- Lower half of a robotic mower's sealed housing; 20,000 a year. Rain, wet grass.
- Datum: x from nose, y from centreline, z from lawn (mm).
- Upper half: meets at z 140; 4 mm foam cord, pressed by a 2.3 mm tongue. 4.8 screws: (213, ±134), (302, ±163), (410, ±163), (522, ±163), (595, ±78); with the front frame: (106, ±86), (168, ±129).
- Wheel drives: axle x 466, z 105; 28 mm nose leaves at y ±182; 4.2 screws on a 34 mm square. Each brings 184 N, 5 N m.
- Cutter cup, axis x 275: 67.6 diameter at z 106 when lowest, 0.55° taper, rises 40; two 15 mm jaws drive it. Drum round its guide: 86 bore, from z 117; its threads, from z 124, reach in to 76 and narrow upward by 0.55° a side.
- Bellows flange: 106 × 2, clamped at z 112.4; six 3.5 screws on 114.
- Battery, from below: 61 × 69 × 48, x 536. Cover screws: (489, ±36), (569.5, ±76), z 104.
- Board: z 146; screws (430, ±55), (552, ±28).
- Sockets: 8 mm at (150, ±72); 9.6 × 7.4 at (536, 66).

One moulding can hold the drives, cutter and battery in line, so I mould it in PP-GF30, which stands water and fertiliser. Outer walls are 3 mm. The mould parts at the rim, and a slide forms each drive's face.

- **Seal:** a groove 4 mm wide and 5 mm deep runs round the rim. The tongue leaves 2.7 mm for the 4 mm cord. The screws pass lugs outside the groove, so their holes don't leak inward.
- **Cutter:** a slotted tower guides the cup and keeps it from turning. Its bore widens upward by 0.55°, as the cup does. Play is 0.2 mm a side at the lowest setting, and grows to about 0.6 mm at the highest.
- **Bellows:** a recess 1.6 mm deep squeezes the 2 mm flange by a fifth.
- **Battery:** its bay opens downward under its own roof, so the pack can be changed with the housing shut.
- **Board:** four posts carry it above that roof.

CAD program (CadQuery, mm):

```python
"""Lower chassis."""

import math
import cadquery as cq

AXLE_X = 466
WHEEL_R = 105
CUTTER_X = 275
CUT_HEIGHT = 30
CUT_LOW = 20
PILOT = {2.9: 2.3, 3.5: 2.8, 4.2: 3.3, 4.8: 3.8}
CLEAR = {2.9: 3.3, 3.5: 3.9, 4.2: 4.6, 4.8: 5.3}
BOSS = {2.9: 6.5, 3.5: 7.5, 4.2: 9, 4.8: 10}
ROOT, RIB_ROOT = 1.5, 1.2  # radius of the inside corners between walls, and at the foot of a rib or boss
PLAY = 0.2
WALL = 3
RIM_Z = 140
FLOOR_Z = 104
KEEL_Z = 90
TUB = [(120, 114, 12), (208, 116, 30), (277, 147, 30), (578, 146, 16), (578, 64, 12), (596, 50, 12)]
NOSE_BOX, WING = (88, 54, 70), (424, 508, 66, 182.3, 62)  # front x, half width, bottom; from x, to x, from y, to y, bottom
WING_CREASE, WING_TIP_Z, WING_BLEND = 150, 69, 5  # each wing's floor rises outward from this y
RIM = [(NOSE_BOX[0], NOSE_BOX[1], 7), (TUB[0][0], NOSE_BOX[1], 8), *TUB[:3], (WING[0], 146.5, 8), (WING[0], WING[3], 7), (WING[1], WING[3], 7), (WING[1], 146.5, 8), *TUB[3:]]
KEEL = [(146, 50, 4), (168, 56, 30), (238, 96, 40), (382, 96, 14), (404, 74, 30), (414, 57, 16), (434, 53, 6)]
RAMPS = ((374, 88), (574, 86), (98, 143))  # x where each ramp starts and its z at the drive housing; from y, to y
RIDGE_R, RAMP_RECESS = 18, (543, 560, 108, 138)
KEEL_BOSS, KEEL_HOLE = (368, 0), (319, 83)  # a raised ring; a blind hole
RIM_BOLTS = [(106, 86, 180), (168, 129, 90), (213, 134, 100), (302, 163, 90), (410, 163, 90), (522, 163, 90), (595, 78, 0)]  # x, y, the way that the lug points
LUG, GROOVE = 3, (-0.5, 3.5, 5)  # lug thickness; the seal's groove: from, to outside the wall, depth
BAY_X, BAY, BAY_Z = 536, (30.5, 35.3), 130  # battery bay: middle, half sizes, roof
BATTERY_SCREWS = [(489, 36), (569.5, 76)]
BOARD_Z = 146
BOARD_POSTS = [(430, 55), (552, 28)]
FLOOR_SOCKET = (150, 72)
BAY_SOCKET, CHIMNEY = (BAY_X, 66), (4.6, 43.5)  # the pack's socket, under the battery cover; half width and reach of the way for its leads
CABLE_CLIPS = [(215, 96), (300, 122), (372, 122)]
MOUNT_SCREW = 17
WING_DRAFT = 0.6
CUP_Z = (58, 160)
CUP_D = 66.5
BELLOWS_WELL, TOWER_Z = (126, 114), (106, 186)
BELLOWS_FLANGE = 53
RING_PCD = 114
BELLOWS_LIP = (30, 2, 1.6)
JAW_Z = 140
JAW_HALF = 7.5
DRUM_Z = (117, 192)
CONNECTORS = {  # length, width, height of the socket, and of the plug in it; Molex Micro-Fit 3.0 for power, JST XH for signals
    "motor": (15.6, 7.4, 9.9, 16.4), "battery": (9.6, 7.4, 9.9, 16.4), "dock": (12.6, 4.4, 9.9, 16.4),
    "sensor": (17.4, 5.8, 7, 10), "panel": (27.4, 5.8, 7, 10), "bump": (9.9, 5.8, 7, 10)}
SOCKET_HOLE = 8.3


def mirrored(points):
    """Both sides of a list of places on the right side."""
    return [*points, *[(p[0], -p[1], *p[2:]) for p in points[::-1] if p[1]]]


def rect(x0, x1, y0, y1, r=0):
    return [(x0, y0, r), (x1, y0, r), (x1, y1, r), (x0, y1, r)]


def polar(r, angle, at=(0, 0)):
    return (at[0] + r * math.cos(math.radians(angle)), at[1] + r * math.sin(math.radians(angle)))


def lean(height, angle):
    return abs(height) * math.tan(math.radians(angle))


def grown(points, grow):
    """The corners of a closed outline moved outward, each with the angle that it turns through."""
    ps = [cq.Vector(p[0], p[1], 0) for p in points]
    hand = math.copysign(1, sum(a.cross(b).z for a, b in zip(ps, ps[1:] + ps[:1])))
    out = []
    for a, p, b in zip(ps[-1:] + ps, ps, ps[1:] + ps[:1]):
        u, v = (p - a).normalized(), (b - p).normalized()
        out.append((p + cq.Vector(u.y + v.y, -u.x - v.x, 0) * (hand * grow / (1 + u.dot(v))), hand * math.atan2(u.cross(v).z, u.dot(v))))
    return out


def offset_outline(points, grow):
    """Corners (x, y, radius) moved outward."""
    return [(p.x, p.y, max(old[2] + math.copysign(1, turn) * grow, 0.4) if len(old) > 2 and old[2] else 0) for (p, turn), old in zip(grown(points, grow), points)]


def rounded(points, z=0, grow=0):
    """A closed outline through corners (x, y, radius)."""
    corners, radii, edges, ends = grown(points, grow), [r for _, _, r in offset_outline(points, grow)], [], []
    for k, (p, turn) in enumerate(corners):
        u, v = (corners[k - 1][0] - p).normalized(), (corners[(k + 1) % len(corners)][0] - p).normalized()
        r = radii[k]
        p, back = p + cq.Vector(0, 0, z), r * abs(math.tan(turn / 2))
        ends.append((p + u * back, p + (u + v).normalized() * (r / math.cos(turn / 2) - r) if r else p, p + v * back))
    for arc, following in zip(ends, ends[1:] + ends[:1]):
        if (arc[0] - arc[2]).Length > 1e-6:
            edges.append(cq.Edge.makeThreePointArc(*arc))
        edges.append(cq.Edge.makeLine(arc[2], following[0]))
    return cq.Wire.assembleEdges(edges)


def prism(points, z0, z1, draft=0, grow=0):
    """An outline carried from z0 to z1, and narrowing on the way by its draft."""
    if not draft:
        return cq.Solid.extrudeLinear(cq.Face.makeFromWires(rounded(points, z0, grow)), cq.Vector(0, 0, z1 - z0))
    return cq.Solid.makeLoft([rounded(points, z0, grow), rounded(points, z1, grow - lean(z1 - z0, draft))], True)


def sideways(points, half=400, grow=0):
    """A side view (x, z, radius) carried across from y = -half to half."""
    return prism(points, -half, half, grow=grow).rotate(cq.Vector(0, 0, 0), cq.Vector(1, 0, 0), 90)


def peg(d, z0, z1, draft=0, at=(0, 0)):
    """A round post, d across at z0, narrowing toward z1 by its draft."""
    place = cq.Location(cq.Plane((at[0], at[1], z0), (1, 0, 0), (0, 0, z1 - z0)))
    height = abs(z1 - z0)
    post = cq.Solid.makeCone(d / 2, d / 2 - lean(height, draft), height) if draft else cq.Solid.makeCylinder(d / 2, height)
    return post.moved(place)


def sideways_peg(d, y0, y1, at):
    return cq.Solid.makeCylinder(d / 2, abs(y1 - y0), cq.Vector(at[0], min(y0, y1), at[1]), cq.Vector(0, 1, 0))


def joined(shapes):
    """Several shapes as one."""
    first, *others = shapes
    return first.fuse(*others).clean()


def pilot(screw, mouth, floor, at=(0, 0)):
    """The hole in which a screw for plastics forms its thread."""
    return peg(PILOT[screw] + 0.1, mouth, floor, 0.55, at)


def corners_of(shape, way, among=lambda edge: True):
    """The sharp edges of a solid: its inside corners (1) or its outside ones (-1)."""
    normals, found, step = {}, [], 0.005
    for face in shape.Faces():
        for edge in filter(among, face.Edges()):
            middle = edge.positionAt(0.5)
            normal = face.normalAt(middle)
            other = normals.setdefault(edge.hashCode(), normal)
            if other.getAngle(normal) > math.radians(50):
                # at an inside corner, the face runs to the outer side of its neighbour
                beside = middle + (other - normal * other.dot(normal)).normalized() * step
                inside = face.distance(cq.Vertex.makeVertex(*beside.toTuple())) < step / 2
                if inside == (way > 0):
                    found.append(edge)
    return found


def roots(shape, *floors):
    """The inside corners that lie on a floor or ceiling at one of these heights, or start from it."""
    return corners_of(shape, 1, lambda edge: any(abs(end.Z - z) < 0.001 for end in edge.Vertices() for z in floors))


def eased(room, r, low=0, high=300):
    """A room with its sharp edges between two heights rounded, so that it leaves round inside corners."""
    return room.Solids()[0].fillet(r, [edge for edge in corners_of(room, -1) if low < edge.positionAt(0.5).z < high])


def rooted(feature, z):
    """A hanging rib or turret with a round root, on a patch of its ceiling at z."""
    box = feature.BoundingBox()
    body = prism(rect(box.xmin - 3, box.xmax + 3, box.ymin - 3, box.ymax + 3), z, z + 1).fuse(feature).clean()
    return body.fillet(RIB_ROOT, roots(body, z))


def no_tighter(points, r):
    """An outline whose round corners have this radius at least."""
    return [(x, y, old and max(old, r)) for x, y, old in points]


def radius_of(edge, at=(0, 0)):
    return math.dist(edge.positionAt(0.5).toTuple()[:2], at)


def lug(bolt):
    """The outline of a bolt's lug on the rim."""
    x, y, way = bolt
    way = way if y > 0 else -way
    corners = [(-15, -15, 0), (7.5, -6, 4), (7.5, 6, 4), (-15, 15, 0)]
    return [(*polar(math.hypot(u, v), way + math.degrees(math.atan2(v, u)), (x, y)), r) for u, v, r in corners]


def wing(side, depth):
    x0, x1, y0, y1, low = WING
    body = prism(rect(x0, x1, side * y0, side * y1, 7), RIM_Z + depth, low + depth, WING_DRAFT, lean(depth, WING_DRAFT) - depth)
    body = cq.Workplane(obj=body).edges("<Z").fillet(WING_BLEND - depth).val()
    slope = [(0, low - 1), (side * (WING_CREASE - 5), low - 1), (side * (y1 + 5), WING_TIP_Z + 1), (side * (y1 + 5), 160), (0, 160)]
    return body.intersect(prism(slope, x0 - 5, x1 + 5, grow=-depth).moved(cq.Location(cq.Plane.named("YZ")))).clean()


def ramp(depth):
    """All that lies above the ramps ahead of and behind the wings."""
    (front, front_z), (rear, rear_z), _ = RAMPS
    return sideways([(front - 20, FLOOR_Z + 7), (WING[0], front_z), (WING[1], rear_z), (rear + 20, FLOOR_Z + 4), (rear + 20, 130), (front - 20, 130)], grow=-depth)


def tub(depth):
    """The lower chassis as a solid, or the room at a depth inside it."""
    top = RIM_Z + depth

    def down(points, z, draft, start=top):
        return prism(points, start, z + depth, draft, -depth + lean(start - RIM_Z, draft) * (start > RIM_Z))

    x0, half, low = NOSE_BOX
    side_view = [(60, low), (116, low, 6), (156, KEEL_Z + 2), (190, KEEL_Z + 2), (190, 160), (60, 160)]
    nose = down(rect(x0, 175, -half, half, 7), low - 1, 1.5).intersect(sideways(side_view, grow=-depth)).clean()
    keel = down(mirrored(no_tighter(KEEL, 10) if depth else KEEL), KEEL_Z, 18, FLOOR_Z + 4)
    ridge = sideways_peg(2 * (RIDGE_R - depth), -WING[2] - 6, WING[2] + 6, (AXLE_X - 1.5, FLOOR_Z + 2))
    ridge = ridge.intersect(prism(rect(400, 520, -99, 99), 60, FLOOR_Z + 1 + depth)).clean()
    parts = [eased(nose, ROOT, high=FLOOR_Z) if depth else nose, keel, wing(1, depth), wing(-1, depth), ridge]
    (front, _), (rear, _), (y0, y1) = RAMPS
    ramps = [down(rect(front - 12, rear, side * y0, side * y1, 8), 70, 2, FLOOR_Z + 6) for side in (1, -1)]
    if not depth:
        ramps = [rooted(part, FLOOR_Z).intersect(prism(mirrored(TUB), 60, RIM_Z, grow=-1)).clean() for part in ramps]
    ramps = [part.intersect(ramp(depth)).clean() for part in ramps]
    body = down(mirrored(TUB), FLOOR_Z, 1).fuse(*parts).clean()
    if depth:
        return eased(body.fuse(*ramps).clean(), ROOT, high=RIM_Z)
    return body.fillet(ROOT, corners_of(body, 1)).fuse(*ramps).clean()


def rim_band(z0, z1, inner, outer, draft=0):
    return prism(mirrored(RIM), z0, z1, draft, outer).cut(prism(mirrored(RIM), z0, z1, -draft, inner))


def cup_d(z):
    """The motor cup's outside diameter, with its draft."""
    return CUP_D + 2 * lean(z - CUP_Z[0], 0.55)


CUTTER = (CUTTER_X, 0)
TOWER_BORE, TOWER_D = cup_d(TOWER_Z[0] + CUT_HEIGHT - CUT_LOW) + 2 * PLAY, 75.6
BAY_PLAN = rect(BAY_X - BAY[0], BAY_X + BAY[0], -BAY[1], BAY[1], 3)
MOUNT_SCREWS = [(u * MOUNT_SCREW, v * MOUNT_SCREW) for u in (-1, 1) for v in (-1, 1)]
MOUNT_Y = WING[3] + 0.7
RING_Z, RING_SCREWS = BELLOWS_WELL[1] - BELLOWS_LIP[2], [polar(RING_PCD / 2, 30 + 60 * k, CUTTER) for k in range(6)]


def socket_plan(kind):
    long, wide = CONNECTORS[kind][:2]
    return rect(-long / 2, long / 2, -wide / 2, wide / 2)


(well_d, well_z), band_z = BELLOWS_WELL, RIM_Z - GROOVE[2] - 2.5
chassis = cq.Workplane(obj=tub(0)).union(prism(mirrored(RIM), RIM_Z, band_z, 1, GROOVE[1] + 2))
chassis = chassis.newObject(roots(chassis.val(), band_z)).fillet(ROOT)

lugs = [prism(lug(bolt), RIM_Z - LUG, RIM_Z) for bolt in mirrored(RIM_BOLTS)]
for bolt in mirrored(RIM_BOLTS[2:4]):  # a rib round the edge of the free-standing lugs
    lugs.append(prism(lug(bolt), RIM_Z - LUG, RIM_Z - LUG - 4, 1).cut(prism(lug(bolt), RIM_Z - LUG, RIM_Z - LUG - 5, -1, -1.8)))
for side in (1, -1):
    mount = sideways_peg(50 + 2 * 4.5, side * (WING[3] - 2), side * MOUNT_Y, (AXLE_X, WHEEL_R))
    lugs.append(mount.intersect(prism(rect(400, 520, -200, 200), 60, RIM_Z - 11)))
chassis = chassis.union(joined(lugs)).cut(tub(WALL))

chassis = chassis.union(joined([
    peg(12, KEEL_Z, KEEL_Z - 1.5, 5, KEEL_BOSS).cut(peg(9, KEEL_Z - 1.5, KEEL_Z, 5, KEEL_BOSS)),
    peg(12, KEEL_Z + 1, KEEL_Z + 11, 1, KEEL_HOLE),
]))

x0, x1, y0, y1 = RAMP_RECESS
chassis = chassis.cut(joined([
    rim_band(RIM_Z, RIM_Z - GROOVE[2], GROOVE[0], GROOVE[1], 1),
    *[peg(CLEAR[4.8], RIM_Z - LUG, RIM_Z, at=bolt[:2]) for bolt in mirrored(RIM_BOLTS)],
    *[prism(rect(x0, x1, side * y0, side * y1, 4), 80, FLOOR_Z, 1).cut(ramp(1)) for side in (1, -1)],
    peg(7, KEEL_Z, KEEL_Z + 8, 1, KEEL_HOLE),
    # wheel drives: the housing's nose and four screws pass each wing
    *[sideways_peg(d, side * 170, side * 190, (AXLE_X + u, WHEEL_R + v)) for side in (1, -1) for d, (u, v) in [(28.4, (0, 0)), *[(CLEAR[4.2], p) for p in MOUNT_SCREWS]]],
]))

# cutter: a well for the bellows, and the slotted tower that guides the cup
chassis = chassis.union(peg(well_d + 2 * WALL, KEEL_Z, DRUM_Z[0], 1, CUTTER))
chassis = chassis.cut(joined([
    eased(peg(well_d, KEEL_Z, RING_Z, 1, CUTTER), 1, KEEL_Z + 1),
    peg(2 * BELLOWS_FLANGE + 0.8, RING_Z, well_z, at=CUTTER),
]))
chassis = chassis.union(joined([
    *[peg(BOSS[3.5], well_z + 1, well_z + 10, 1, p) for p in RING_SCREWS],
    peg(TOWER_D, DRUM_Z[0], TOWER_Z[1], 0.55, CUTTER),
    peg(TOWER_D - 1, well_z, TOWER_Z[0], 1, CUTTER),
]))
feet = [edge for edge in roots(chassis.val(), KEEL_Z + WALL, DRUM_Z[0]) if radius_of(edge, CUTTER) < well_d / 2 + WALL]
chassis = chassis.newObject(feet).fillet(RIB_ROOT)
slot = prism(rect(CUTTER_X - JAW_HALF - PLAY, CUTTER_X + JAW_HALF + PLAY, -45, 45), JAW_Z - 5.3 + CUT_LOW - CUT_HEIGHT, TOWER_Z[1], -0.5)
chassis = chassis.cut(joined([
    *[pilot(3.5, RING_Z, well_z + 7.5, p) for p in RING_SCREWS],
    peg(TOWER_BORE, *TOWER_Z, -0.55, CUTTER),
    slot,
]))

# battery bay, open from below
plans = BAY_PLAN, rect(BAY_X - CHIMNEY[0], BAY_X + CHIMNEY[0], 0, CHIMNEY[1], 1)
chassis = chassis.union(joined([prism(plan, FLOOR_Z + 1, BAY_Z + WALL, 0.7, WALL + 0.3) for plan in plans]))
chassis = chassis.cut(joined([prism(plan, FLOOR_Z, BAY_Z, 0.7, 0.3) for plan in plans]))
chassis = chassis.newObject(roots(chassis.val(), FLOOR_Z + WALL, BAY_Z)).fillet(RIB_ROOT)

# bosses for the battery cover, board posts, open cable clips and holes for sockets
clip = prism(rect(-1.3, 1.3, -8, 8), FLOOR_Z + 1, FLOOR_Z + 24, 0.7).cut(prism(rect(-3, 3, -3, 3), FLOOR_Z + 14, FLOOR_Z + 25, -1))
chassis = chassis.union(joined([
    *[peg(BOSS[4.2], FLOOR_Z + 1, FLOOR_Z + 15, 1, p) for p in mirrored(BATTERY_SCREWS)],
    *[peg(9, KEEL_Z + 14.5, BOARD_Z, 0.8, p) for p in mirrored(BOARD_POSTS[:1])],
    *[peg(BOSS[3.5], BAY_Z + 1, BOARD_Z, 1, p) for p in mirrored(BOARD_POSTS[1:])],
    *[clip.translate(cq.Vector(x, y, 0)) for x, y in mirrored(CABLE_CLIPS)],
]))
chassis = chassis.cut(joined([
    *[pilot(4.2, FLOOR_Z, FLOOR_Z + 12.5, p) for p in mirrored(BATTERY_SCREWS)],
    *[peg(4.4, KEEL_Z, BOARD_Z - 14, 0.6, p) for p in mirrored(BOARD_POSTS[:1])],
    *[pilot(3.5, BOARD_Z, BOARD_Z - 10, p) for p in mirrored(BOARD_POSTS)],
    *[peg(SOCKET_HOLE, FLOOR_Z, FLOOR_Z + WALL, at=p) for p in mirrored([FLOOR_SOCKET])],
]))
feet = [edge for edge in roots(chassis.val(), FLOOR_Z + WALL) if edge.positionAt(0.5).x < BAY_X]
chassis = chassis.newObject(feet).fillet(RIB_ROOT)
chassis = chassis.cut(prism(socket_plan("battery"), FLOOR_Z, FLOOR_Z + WALL, grow=0.1).translate(cq.Vector(*BAY_SOCKET, 0)))

result = chassis
```
